Each finger of a robot's claw is kept parallel by a crank and two links, one above the finger and one below. Design the link, the same for all four places; that makes 1,200 a year.

It turns on two M3 screws, 30.5 mm apart, one in the claw's base and one in the finger. With the servo stalled, a finger pulls its pair of links with about 120 N. Play counts: whatever the pivots allow shows up about five times larger at the jaws.

Space is tight at the base end. The opposite finger's link pivots 10 mm away. With the claw squeezed shut, the edge of the crank's arm runs alongside, 4.3 mm from the line through this link's two pivots. The claw works dry and indoors.

The load is small. Each link takes 60 N, and its narrow middle has 9 mm² of metal: 7 MPa. So play and room shape the part instead.

I cut it from 2 mm 5052 by laser, then ream both holes to 3.05 mm in a jig that holds their distance. Ordinary clearance holes of 3.2 mm would let the jaws wander by about a millimetre.

The ends have a radius of 4 mm. That leaves 0.3 mm to the crank's arm when the claw is squeezed shut, and 2 mm between the two links at the base. Round each hole there is still 2.5 mm of metal. Between the ends the link narrows to 4.5 mm, blended with 2 mm radii. It is tumbled and left bright, so no coating builds up in the holes.

The model, in CadQuery:

```python
"""Guide link."""

import cadquery as cq

SHEET = 2
PIVOT_HOLE = 3.05  # reamed, for the M3 screws that are the claw's pivots
CRANK_L = 30.5
CRANK_FILLET = 2
LINK_R, LINK_W = 4, 4.5

PIVOTS = [(0, 0), (CRANK_L, 0)]

eyes = cq.Workplane("XY").pushPoints(PIVOTS).circle(LINK_R).extrude(SHEET / 2, both=True)

link = (
    cq.Workplane("XY")
    .box(CRANK_L, LINK_W, SHEET, centered=(False, True, True))
    .union(eyes)
    .edges("|Z")
    .filter(lambda e: abs(abs(e.Center().y) - LINK_W / 2) < 0.01)
    .fillet(CRANK_FILLET)
    .faces(">Z")
    .workplane(origin=(0, 0, 0))
    .pushPoints(PIVOTS)
    .hole(PIVOT_HOLE)
)

result = link
```
